This is the tail cone of a drone's fuselage; it carries the pusher motor. We need 60 a year. Measure x forward from the wing's leading edge and z up from the ground, in mm.

At x −136 it joins the centre section, 122 wide and from z 26 to 145. Three 2 × 8 pins align the two, half in each: one in the middle at z 30.5, and one 55.1 to either side at z 107.3. At x −243 it ends in a 43 circle about the motor shaft, z 95. The motor comes on a metal cup: a 43 flange against that end and a 37.8 spigot reaching 11 inside, with three radial M3 threads 6 ahead of the end face, one of them straight down.

Thrust is about 20 N forward, torque 0.4 N m, and the cup gets warm. Three 2.4 motor leads must get inside. A 12 × 3 bar crosses at x −170, z 122.2. A hatch lies, with 0.3 of play a side, in an opening 50 wide that narrows at 45 degrees from x −131, to 40 at the joint and 12 at its end at x −150. It rests on a seat at z 139, held by a 6 × 3 magnet in the middle at x −142. Cooling air from the electronics has to leave here, shielded from rain.

The warm cup rules out PLA, so the cone is printed in PETG. It stands on its front glue frame with the motor socket on top. The inside narrows to the socket at a little under 45 degrees, which prints without support and thickens the wall where the motor pushes.

The socket is 38 mm across, 0.1 mm a side over the spigot. Thrust presses the flange onto the end face, so the three screws take mainly torque: 0.4 N m / 18.9 mm / 3 = 7 N each. Their heads sit in recesses that leave 2.8 mm of plastic beneath.

An 8 mm hole slants in from beside the flange for the leads. The air leaves through four slots of 40 × 6 mm in the belly, where rain does not fall in. The front frame has holes for three pins, and the hatch seat has a pocket for a magnet.

The model, in build123d:

```python
"""Pod rear. The tail cone, with the socket of the pusher mount and the outlets of the cooling air."""

import math
from build123d import *

LEFT, RIGHT = 1, -1
SIDES = (LEFT, RIGHT)
CUT, COMMON = Mode.SUBTRACT, Mode.INTERSECT
UP = (Align.CENTER, Align.CENTER, Align.MIN)
GLUE_GAP = 0.1
M3_CLEAR = 3.4
M3_HEAD_ROOM = 6.4
MAGNET_D, MAGNET_H = 6, 3
WING_Z = 125
RIB = 1.2
ROOT_Y = 75
TIES = [(-28, 3.4), (-170, -2.8)]
TIE_W = 12
TIE_T = 3
MOTOR_BASE = 5.5
NOSE_ROWS = [(370, 8.5, 63, 80, 71.5, 2, 2), (362, 18, 53.5, 89.5, 71.5, 2, 2), (348, 27.5, 43.5, 99.5, 71.5, 2.05, 2.05),
             (328, 37, 33.5, 109.5, 71.5, 2.1, 2.1), (300, 46.5, 23.5, 119, 71.5, 2.15, 2.15), (268, 54.5, 15.5, 127.5, 71.5, 2.2, 2.2),
             (244, 59, 11.7, 132.4, 72, 2.25, 2.25), (222, 62.4, 9.2, 136, 72.4, 2.27, 2.27)]
FRONT_ROWS = [NOSE_ROWS[-1], (188, 65.9, 7, 140.3, 73.2, 2.3, 2.3), (148, 68.1, 6, 143.8, 74, 2.3, 2.3), (103, 69, 6, 146.5, 75, 2.3, 2.3),
              (54, 69, 6, 148, 75.5, 2.3, 2.3), (6, 69, 6, 149, 76, 2.3, 2.3)]
CENTRE_ROWS = [FRONT_ROWS[-1], (-30, 68.5, 7, 149.5, 77, 2.35, 2.3), (-65, 67.5, 10, 149.5, 80, 2.45, 2.3),
               (-100, 65, 16, 148, 84, 2.55, 2.3), (-136, 61, 26, 145, 89, 2.65, 2.3)]
REAR_ROWS = [CENTRE_ROWS[-1], (-163, 55.5, 36, 141, 92, 2.7, 2.25), (-190, 47, 48, 135, 94, 2.6, 2.2),
             (-217, 35.5, 60.5, 126.5, 95, 2.35, 2.1), (-243, 21.5, 73.5, 116.5, 95, 2, 2)]
POD_WALL = 1.2
FRAME_W = 8
FRAME_T = 4
PIN_D, PIN_L, PIN_INSET, PIN_ANGLES = 2, 8, 4.5, (-90, 20, 160)
POD_END, PUSHER_Z = REAR_ROWS[-1][0], REAR_ROWS[-1][4]
CUP_FLOOR = 3
CUP_D = 37.8
CUP_L = 14
CUP_SCREW_AT = 9
CUP_SCREW_R = 21.8
CUP_SCREW_ANGLES = (30, 150, 270)
PUSHER_LEAD_ANGLE, PUSHER_LEAD_HOLE, PUSHER_LEAD_RUN = 330, 8, [(POD_END - CUP_FLOOR - MOTOR_BASE / 2, 35.5), (-204, 13)]
LID_FRONT, LID_END, LID_HALF, LID_SILL = -22, -150, 25, 139  # the avionics hatch
LID_MAGNETS = [(-29, 0), (-142, 0)]


def block(x, y, z, mode=Mode.ADD):
    """A block between two values on each axis."""
    with Locations((sum(x) / 2, sum(y) / 2, sum(z) / 2)):
        Box(abs(x[1] - x[0]), abs(y[1] - y[0]), abs(z[1] - z[0]), mode=mode)


def cone(a, b, d_a, d_b=None, mode=Mode.ADD):
    """A cylinder from point a to point b, or a cone if it has two diameters."""
    a, b = Vector(a), Vector(b)
    with Locations(Plane(a, z_dir=b - a)):
        if d_b is None:
            Cylinder(d_a / 2, (b - a).length, align=UP, mode=mode)
        else:
            Cone(d_a / 2, d_b / 2, (b - a).length, align=UP, mode=mode)


def outline(points, plane):
    with BuildSketch(plane) as sketch:
        Polygon(*points, align=None)
    return sketch.sketch


def prism(points, z, mode=Mode.ADD):
    """An outline in plan, between two heights."""
    extrude(outline(points, Plane.XY.offset(z[0])), z[1] - z[0], dir=(0, 0, 1), mode=mode)


def both_sides(half):
    return half + [(x, -y) for x, y in reversed(half)]


def tie_slot(tie, y):
    x, z = tie
    block((x - TIE_W / 2 - 0.15, x + TIE_W / 2 + 0.15), y, (z - TIE_T / 2 - 0.25, z + TIE_T / 2 + 0.05), CUT)


def pod_row(rows, x):
    a, b = next(((a, b) for a, b in zip(rows, rows[1:]) if x >= b[0]), rows[-2:])
    return tuple(p + (q - p) * (x - a[0]) / (b[0] - a[0]) for p, q in zip(a, b))


def shrunk(row, side, belly=None, back=None):
    return (row[0], row[1] - side, row[2] + (belly or side), row[3] - (back or side), *row[4:])


def pod_point(row, angle):
    """On the superellipse of that row, at an angle above its waist."""
    x, half, belly, back, waist, above, below = row
    c, s = math.cos(math.radians(angle)), math.sin(math.radians(angle))
    high, power = (back - waist, above) if s > 0 else (waist - belly, below)
    reach = (abs(c) ** power + abs(s) ** power) ** (-1 / power)
    return Vector(x, half * c * reach, waist + high * s * reach)


def pod_section(row):
    halves, step = [], math.pi / 8
    for side in SIDES:
        points = [pod_point(row, 90 - side * 22.5 * k) for k in range(9)]
        ways = [Vector(0, way * side * row[1] * step, 0) for way in (1, -1)]
        halves.append(Edge.make_spline(points, ways, parameters=list(range(9)), scale=False))
    return Wire(halves)


def pod_body(rows, wall=0):
    """The pod between the first and the last row, or the room inside that wall."""
    sections = []
    for k, row in enumerate(rows):
        a, b = rows[max(k - 1, 0)], rows[min(k + 1, len(rows) - 1)]
        sections.append(pod_section(shrunk(row, *(wall * math.hypot(1, (b[i] - a[i]) / (b[0] - a[0])) for i in (1, 2, 3)))))
    return Solid.make_loft(sections)


def frame_funnel(rows, x, way, ramp):
    """The sections that leave a glue frame at the joint x; a ramp lets it print at the top."""
    throat = shrunk(pod_row(rows, x + way * FRAME_T / 2), FRAME_W)
    wide = shrunk(pod_row(rows, x + way * (FRAME_T + ramp)), -3)
    return [(x - way, *throat[1:]), (x + way * FRAME_T, *throat[1:]), wide]


def pod_room(rows, *funnel):
    """Begins a section's hollow: the inside of its wall, narrowed at its ends."""
    add(pod_body(rows, POD_WALL))
    add(Solid.make_loft([pod_section(row) for row in funnel], ruled=True), mode=COMMON)


def round_row(x, radius, z):
    return (x, radius, z - radius, z + radius, z, 2, 2)


def pin_places(row):
    return [pod_point(shrunk(row, PIN_INSET), angle) for angle in PIN_ANGLES]


def pin_holes(*joints):
    for row in joints:
        for p in pin_places(row):
            cone(p + (PIN_L / 2 + 0.3, 0, 0), p - (PIN_L / 2 + 0.3, 0, 0), PIN_D + 2 * GLUE_GAP, mode=CUT)


def lid_outline(grow=0):
    half = LID_HALF + grow
    return both_sides([(LID_FRONT + grow, half - 12), (LID_FRONT + grow - 12, half), (LID_END - grow + 19, half), (LID_END - grow, half - 19)])


def magnet_pockets(places, z, way):
    for x, y in places:
        cone((x, y, z - way * 0.5), (x, y, z + way * MAGNET_H), MAGNET_D + 2 * GLUE_GAP, mode=CUT)


def pod_tie_slot(tie):
    tie_slot((tie[0], tie[1] + WING_Z), (-ROOT_Y, ROOT_Y))


def about_pusher(x, radius, angle):
    return Vector(x, radius, 0).rotate(Axis.X, angle) + (0, 0, PUSHER_Z)


CUP_SCREW_X = POD_END - CUP_FLOOR + CUP_SCREW_AT

rows, front = REAR_ROWS, REAR_ROWS[0][0]
socket, radius = POD_END + CUP_L - CUP_FLOOR + 1, CUP_D / 2 + GLUE_GAP
with BuildPart() as hollow:
    pod_room(rows, *frame_funnel(rows, front, -1, 0.5), round_row(front - 15, 75, PUSHER_Z), round_row(socket + 62, 75, PUSHER_Z), round_row(socket, radius - 2, PUSHER_Z))
    block((front + 1, LID_END - 2), (-LID_HALF, LID_HALF), (LID_SILL - MAGNET_H - RIB, 160), CUT)
with BuildPart() as section:
    add(pod_body(rows))
    add(hollow.part, mode=CUT)
    cone((POD_END - 1, 0, PUSHER_Z), (socket + 1, 0, PUSHER_Z), 2 * radius, mode=CUT)
    for angle in CUP_SCREW_ANGLES:
        centre, way = Vector(CUP_SCREW_X, 0, PUSHER_Z), Vector(0, 1, 0).rotate(Axis.X, angle)
        cone(centre, centre + way * 40, M3_CLEAR, mode=CUT)
        cone(centre + way * CUP_SCREW_R, centre + way * 40, M3_HEAD_ROOM, mode=CUT)
    cone(*(about_pusher(x, r, PUSHER_LEAD_ANGLE) for x, r in PUSHER_LEAD_RUN), PUSHER_LEAD_HOLE, mode=CUT)
    prism(lid_outline(), (LID_SILL, 160), CUT)
    magnet_pockets(LID_MAGNETS[1:], LID_SILL, -1)
    pod_tie_slot(TIES[1])
    with BuildSketch(Plane.XY):  # air outlets
        with Locations((-175, 0)), GridLocations(0, 11, 1, 4):
            SlotOverall(40, 6)
    extrude(amount=PUSHER_Z - 20, mode=CUT)
    pin_holes(rows[0])

result = section.part
```
